- Joins table flange, ring gear and both table bearings of a hollow gearbox. Datum: the flange's joint face, z inward.
- Flange: spigot 51.98 x 5, six M5 x 16 screws reaching 10.5 in, on 73 from 30°; 5 mm dowels on 73 at -15° and 165°, reaching 8.5 in.
- Front bearing: bore 80, z 1 to 21. Rear bearing: bore 60, z 50 to 67, with a nut of 8 behind it that sets up to 6 kN of preload.
- Ring gear: back at z 23, bore 60.5, slipped on from the rear; eight M4 on 68 at 15° and 45° in each quarter; dowels at 75° and 255°.
- A pinion's toe passes 32.3 from the axis at z 41.
- A still tube, 50.5 across, stands inside.
- Loads: 120 N m, 240 N m of tilt.
- Yearly need: 400.

Bearings and gear must share one axis, so this is a single piece of toughened 42CrMo4, turned from hollow bar. Seats and pilots are ground in one holding.

The diameters step down toward the rear, so bearings and gear all go on from there: 80.02 for the front bearing, 60.48 for the gear, 60.02 for the rear bearing, then an M60 x 1 thread. Between gear and rear bearing a 59 waist keeps about 2.8 clear of the pinion.

The 52 bore leaves 0.75 round the still tube and 3.5 of wall at the waist. Even the full 240 N m there gives only 240,000 / 8,000 mm³ = 30 MPa.

All holes enter from the flange's face, so they are drilled in one set-up. The M4 holes run right through, opened to 4.5 for the first 14 mm so that the tap reaches the last 9. Dowel holes are jig ground from the pilots.

The part in CadQuery (millimetres):

```python
"""Hub."""

import math
import cadquery as cq

EDGE = 0.4  # edge break, and the mouth of a hole
LEAD_IN = 0.8  # chamfer that a bearing, seal or O-ring passes
PILOT_PLAY = 0.02
FRONT_GRIP = 0.02
REAR_GRIP = 0.02
PITCH = {3: 0.5, 4: 0.7, 5: 0.8, 6: 1.0, 8: 1.25}  # ISO metric coarse
TAP_DRILL = {3: 2.5, 4: 3.3, 5: 4.2, 6: 5.0, 8: 6.8}
CLEARANCE = {3: 3.4, 4: 4.5, 5: 5.5, 8: 9.0}
DOWEL = 5
DOWEL_UNDER = 0.015
DOWEL_PLAY = 0.02
TIGHT_HOLE, SLIP_HOLE = DOWEL - DOWEL_UNDER, DOWEL + DOWEL_PLAY
FRONT_BORE = 80
REAR_BORE = 60
REAR_WIDTH = 17
RING_BORE = 60.5
RING_WEB = 5.5
RING_CIRCLE, RING_SCREW, RING_SCREW_ANGLES, RING_SCREWS = 68, (4, 12), (15, 45), 8  # in pairs, between the flange's screws and dowels
RING_DOWEL_ANGLE = 75
FLANGE_PROUD = 7
FLANGE_THICK = 15
FLANGE_CIRCLE, FLANGE_SCREWS, FLANGE_SCREW, FLANGE_SCREW_ANGLE = 73, 6, (5, 16), 30
FLANGE_DOWEL_ANGLE = -15
HUB_BORE, HUB_BODY, HUB_WAIST = 52, 23, 59
HUB_THREAD_DEPTH, HUB_DOWEL_DEPTH, HUB_RING_THREAD = 12.5, 10, 9
HUB_RELIEF_D = 58.4
HUB_RELIEF = 2
HUB_END_CHAMFER = 0.6
NUT_THICK = 8
HUB_Y = FLANGE_THICK - FLANGE_PROUD
REAR_SHOULDER_Y = 58
NUT_Y = REAR_SHOULDER_Y + REAR_WIDTH
HUB_LENGTH = NUT_Y + NUT_THICK - HUB_Y


def corners(outline):
    """An outline of (diameter, z) or (diameter, z, chamfer) as plain (diameter, z) points."""
    points = []
    for k, (d, z, *cut) in enumerate(outline):
        for other in (outline[k - 1], outline[(k + 1) % len(outline)]) if cut else ():
            share = cut[0] / math.hypot((other[0] - d) / 2, other[1] - z)
            points.append((d + (other[0] - d) * share, z + (other[1] - z) * share))
        if not cut:
            points.append((d, z))
    return points


def half_section(outline, plane="XZ"):
    """The sketch that is revolved into a turned shape."""
    return cq.Workplane(plane).polyline([(d / 2, z) for d, z in corners(outline)]).close()


def band(inner, outer, z, width):
    """The outline of a plain ring: a groove, an undercut, a shim."""
    return [(inner, z), (outer, z), (outer, z + width), (inner, z + width)]


def circle_points(diameter, count, start=0):
    turns = [math.radians(start + 360 * k / count) for k in range(count)]
    return [(diameter / 2 * math.cos(a), diameter / 2 * math.sin(a)) for a in turns]


def drilled_depth(size, thread_depth):
    return thread_depth + 2 * PITCH[size]


def flipped(points):
    return [(x, -y) for x, y in points]


FLANGE_SCREW_POINTS = circle_points(FLANGE_CIRCLE, FLANGE_SCREWS, FLANGE_SCREW_ANGLE)
FLANGE_DOWEL_POINTS = circle_points(FLANGE_CIRCLE, 2, FLANGE_DOWEL_ANGLE)
RING_SCREW_POINTS = [p for pair in zip(*[circle_points(RING_CIRCLE, RING_SCREWS // 2, a) for a in RING_SCREW_ANGLES]) for p in pair]
RING_DOWEL_POINTS = circle_points(RING_CIRCLE, 2, RING_DOWEL_ANGLE)
HUB_FRONT_SEAT, HUB_PILOT, HUB_REAR_SEAT = FRONT_BORE + FRONT_GRIP, RING_BORE - PILOT_PLAY, REAR_BORE + REAR_GRIP
HUB_PILOT_END = HUB_BODY + RING_WEB - 1
HUB_SEAT_FROM = REAR_SHOULDER_Y - HUB_Y
HUB_RELIEF_FROM = NUT_Y - HUB_Y - HUB_RELIEF - 1
HUB_OUTSIDE = [
    (HUB_FRONT_SEAT, 0, EDGE), (HUB_FRONT_SEAT, HUB_BODY, LEAD_IN),
    (HUB_PILOT, HUB_BODY), (HUB_PILOT, HUB_PILOT_END),
    (HUB_WAIST, HUB_PILOT_END + 2), (HUB_WAIST, HUB_SEAT_FROM - 1),  # waist beside the pinion's toe
    (HUB_REAR_SEAT, HUB_SEAT_FROM), (HUB_REAR_SEAT, HUB_RELIEF_FROM + 1),
    (REAR_BORE, HUB_RELIEF_FROM + 1), (REAR_BORE, HUB_LENGTH, HUB_END_CHAMFER),  # the nut's thread
]
HUB_INSIDE = [(HUB_BORE, HUB_LENGTH, EDGE), (HUB_BORE, 0, LEAD_IN)]
HUB_UNDERCUT = band(HUB_RELIEF_D, RING_BORE, HUB_RELIEF_FROM, HUB_RELIEF)

# Turns holes to enter a face that looks along -z.
UNDERSIDE = cq.Plane(origin=(0, 0, 0), xDir=(1, 0, 0), normal=(0, 0, -1))

hub = half_section(HUB_OUTSIDE + HUB_INSIDE).revolve(360, (0, 0, 0), (0, 1, 0))
hub = hub.cut(half_section(HUB_UNDERCUT).revolve(360, (0, 0, 0), (0, 1, 0)))
hub = (
    hub.copyWorkplane(cq.Workplane(UNDERSIDE))
    .pushPoints(flipped(FLANGE_SCREW_POINTS))
    .cskHole(FLANGE_SCREW[0], FLANGE_SCREW[0] + EDGE, 90, HUB_THREAD_DEPTH)
    .pushPoints(flipped(FLANGE_SCREW_POINTS))
    .hole(TAP_DRILL[FLANGE_SCREW[0]], drilled_depth(FLANGE_SCREW[0], HUB_THREAD_DEPTH))
    .pushPoints(flipped(FLANGE_DOWEL_POINTS))
    .cskHole(SLIP_HOLE, SLIP_HOLE + EDGE, 90, HUB_DOWEL_DEPTH)
    .pushPoints(flipped(RING_SCREW_POINTS))
    .hole(CLEARANCE[RING_SCREW[0]], HUB_BODY - HUB_RING_THREAD)  # the tap's way
    .pushPoints(flipped(RING_SCREW_POINTS))
    .hole(RING_SCREW[0], HUB_BODY)
    .pushPoints(flipped(RING_DOWEL_POINTS))
    .cskHole(TIGHT_HOLE, TIGHT_HOLE + 2 * EDGE, 90, HUB_BODY)
)

result = hub
```
